When a multirotor travels by trailer, each folded arm is tied to its fixed neighbour by a strap, and this part is the fixed arm's anchor for it. It stands square on the arm's flat flank that faces the folded arm, a welded skin of 1.5 mm aluminium 5052 whose flat reaches 24 mm above and 44 mm below the anchor's centre, and it holds a strap loop 5 mm thick that is slipped on by hand and must not slide off. The folded arm with its rotor weighs 5 kg, so a 2 g bump pulls at the anchor with about 100 N, within about 10° of its axis, as the folded arm lies some 0.3 m straight out from this flank; it stays on in flight and in rain, and 80 are needed a year.

The strap's pull is small, but the skin under the anchor is thin. I therefore turn the stud with a foot 26 mm across and 2 mm thick, which spreads the load and stays on the flat. It is 6061 bar, so it can be welded to the arm.

The body is 16 mm in diameter and 19 mm high. A 6 mm wide slot takes the 5 mm loop. It is milled in from one side to 4 mm past the body's middle, which makes the stud a hook. The load on the foot stays small: 100 N at 10° to the axis, 19 mm above the skin, puts 0.3 N m into it, and the loop's seat, 1 mm off the axis, adds 0.1 N m.

The strap pulls almost straight off the head, and from a plain round groove a loop that was slipped over 16 mm by hand can slip off the same way. The slot therefore leans by 30°, with its mouth toward the skin, so that the pull draws the loop to the closed end, even at 10° to the axis. Behind that end a neck just under 4 mm thick is left. Reckoned as a curved beam, it bears about 28 MPa on the slot's side at 100 N, and 6061 softened by welding yields at 80 MPa or more. A 1 mm chamfer on the head helps the loop over and takes off the sharp edge.

The stud is welded on with the slot's mouth up. A slack loop then hangs in the hook, and rain runs out at the slot's open sides. The loop bends over the slot's edges, so these are rounded to about 1 mm by hand after milling, which is not drawn.

The part in FreeCAD (millimetres):

```python
"""Tie stud. Takes the strap that holds a folded arm for transport."""

import FreeCAD as App
import Part
from FreeCAD import Vector

STUD_D = 16
STUD_L = 19
STUD_FOOT = (26, 2)  # spreads the load on the skin
SLOT_MIDDLE, SLOT_SIZE, SLOT_LEAN = (4.5, 9), (13, 6), 30  # x and z; length between the ends' centres, and width; its mouth, at +x, is welded on upward

stud = Part.makeCylinder(STUD_D / 2, STUD_L)
stud = stud.makeChamfer(1, [e for e in stud.Edges if e.CenterOfMass.z > STUD_L - 0.01])
stud = stud.fuse(Part.makeCylinder(STUD_FOOT[0] / 2, STUD_FOOT[1])).removeSplitter()

# the slot leans toward the skin at its mouth, so the strap's pull draws the loop in
a, r = SLOT_SIZE[0] / 2, SLOT_SIZE[1] / 2
y = -STUD_D
profile = Part.Wire([
    Part.LineSegment(Vector(-a, y, -r), Vector(a, y, -r)).toShape(),
    Part.Arc(Vector(a, y, -r), Vector(a + r, y, 0), Vector(a, y, r)).toShape(),
    Part.LineSegment(Vector(a, y, r), Vector(-a, y, r)).toShape(),
    Part.Arc(Vector(-a, y, r), Vector(-a - r, y, 0), Vector(-a, y, -r)).toShape(),
])
slot = Part.Face(profile).extrude(Vector(0, 2 * STUD_D, 0))
slot.Placement = App.Placement(
    Vector(SLOT_MIDDLE[0], 0, SLOT_MIDDLE[1]),
    App.Rotation(Vector(0, 1, 0), SLOT_LEAN),
)
stud = stud.cut(slot)  # its edges are then rounded by hand, which is not drawn

result = stud
Part.show(result)
```
